Encloses the 380 V terminals on top of an alternator. Datum: middle of its floor's underside; x along the shaft.

- Seat below: four M6 threads at (±98, ±58); winding leads rise through an opening of 40 x 90, corners 10, centred at (80, 0)
- Terminal board: on two insulators with M6 studs at (20, ±100); lug seats at z = 52, for 35 mm² cables
- Regulator board: four press-in stand-offs, 4.2 shank, at x = -78 and -18, y = -45 and 85
- Conduit gland M40 in the +y wall at x = -62, z = 62
- Lid: 231.6 x 261.6 inside, reaching down to z = 96, with M5 bolts at x = ±80, z = 108 in both y walls
- Inside a ventilated canopy; vibration
- 300 a year

This is a box with many holes and no great load, so I fold it from 2 mm DC01: one blank, laser cut with all its openings, then coated.

The lid sets the plan at 230 x 260, with 0.8 of play on each side for coating and folding errors. Walls are 120 high. That leaves 68 above the lug seats, in which stiff 35 mm² cables can turn toward the gland, and puts the rim well inside the lid.

The long walls lap the short ones at the corners with a gap of 0.4, so no corner has to be welded.

Where a fastener must be done up from one side only, the sheet takes a clinch nut: 8.7 holes for the insulators' M6 and 6.4 for the lid's M5. The seat has its own threads, so those holes are plain 6.6. The gland's hole is 40.3, and the lead opening matches the seat's, so one edge strip can cover both.

The model, in CadQuery:

```python
"""Terminal box."""

import cadquery as cq

SHEET = 2
BEND = 2 * SHEET  # outside radius of a fold
CORNER_GAP = 0.4  # between the walls of a folded tray
BOTH = (-1, 1)
CLEAR = {3: 3.4, 4: 4.5, 5: 5.5, 6: 6.6, 8: 9, 10: 11, 12: 13.5}  # ISO 273, medium
CLINCH = {4: (5.4, 7.9, 2), 5: (6.4, 8.7, 2), 6: (8.7, 11, 4), 8: (10.5, 12.7, 5.5)}  # hole, body, height
STANDOFF_D = 4.2
TERMINAL_BOX = (230, 260, 120)
LEAD_HOLE_X = 80
LEAD_HOLE = (40, 90)
LEAD_HOLE_R = 10
TERMINAL_BOX_BOLTS = [(a * 98, b * 58) for a in BOTH for b in BOTH]
LID_SCREWS = [(s * 80, 108) for s in BOTH]
TERMINAL_BOARD_X = 20
TERMINAL_FIXINGS = ((0, -100), (0, 100))
REGULATOR_AT, REGULATOR_SIZE = (-48, 20), (140, 70)  # its trimmer lies between two of the cables
TERMINAL_GLANDS = {"power": (40, (-62, 62))}


def channel(plane, width, depth, length):
    """A U on z = 0, outside sizes, centred along its length."""
    u = width / 2
    return (
        cq.Workplane(plane)
        .moveTo(-u, depth)
        .lineTo(-u, BEND)
        .tangentArcPoint((BEND - u, 0), relative=False)
        .lineTo(u - BEND, 0)
        .tangentArcPoint((u, BEND), relative=False)
        .lineTo(u, depth)
        .lineTo(u - SHEET, depth)
        .lineTo(u - SHEET, BEND)
        .tangentArcPoint((u - BEND, SHEET), relative=False)
        .lineTo(BEND - u, SHEET)
        .tangentArcPoint((SHEET - u, BEND), relative=False)
        .lineTo(SHEET - u, depth)
        .close()
        .extrude(length / 2, both=True)
    )


def tray(length, width, depth):
    """A floor on z = 0 with four walls folded up; at the corners the walls along y lap the other two."""
    x, y = length / 2, width / 2
    inner = x - SHEET - CORNER_GAP
    low = BEND + CORNER_GAP
    walls = cq.Workplane("XY", origin=(0, 0, low))
    long_walls = (
        walls.pushPoints([(s * (x - SHEET / 2), 0) for s in BOTH])
        .rect(SHEET, width)
        .extrude(depth - low)
    )
    short_walls = (
        walls.pushPoints([(0, s * (y - SHEET / 2)) for s in BOTH])
        .rect(2 * inner, SHEET)
        .extrude(depth - low)
    )
    return (
        channel("XZ", length, depth, width - 2 * BEND)
        .union(channel("YZ", width, depth, length - 2 * BEND))
        .union(long_walls)
        .union(short_walls)
    )


y = TERMINAL_BOX[1] / 2
floor = cq.Workplane("XY")

lead_hole = (
    floor.center(LEAD_HOLE_X, 0)
    .rect(*LEAD_HOLE)
    .extrude(SHEET)
    .edges("|Z")
    .fillet(LEAD_HOLE_R)
)
bolt_holes = floor.pushPoints(TERMINAL_BOX_BOLTS).circle(CLEAR[6] / 2).extrude(SHEET)
board_fixings = (
    cq.Workplane("XY", origin=(TERMINAL_BOARD_X, 0, 0))
    .pushPoints(TERMINAL_FIXINGS)
    .circle(CLINCH[6][0] / 2)
    .extrude(SHEET)
)
regulator_holes = (
    cq.Workplane("XY", origin=(*REGULATOR_AT, 0))
    .rarray(REGULATOR_SIZE[1] - 10, REGULATOR_SIZE[0] - 10, 2, 2)
    .circle(STANDOFF_D / 2)
    .extrude(SHEET)
)
lid_holes = cq.Workplane("XZ").pushPoints(LID_SCREWS).circle(CLINCH[5][0] / 2).extrude(y, both=True)

box = (
    tray(*TERMINAL_BOX)
    .cut(lead_hole)
    .cut(bolt_holes)
    .cut(board_fixings)
    .cut(regulator_holes)
    .cut(lid_holes)
)

# Clearance holes for metric glands, EN 62444.
for size, at in TERMINAL_GLANDS.values():
    box = box.cut(
        cq.Workplane("XZ", origin=(0, y, 0)).pushPoints([at]).circle((size + 0.3) / 2).extrude(SHEET)
    )

result = box
```
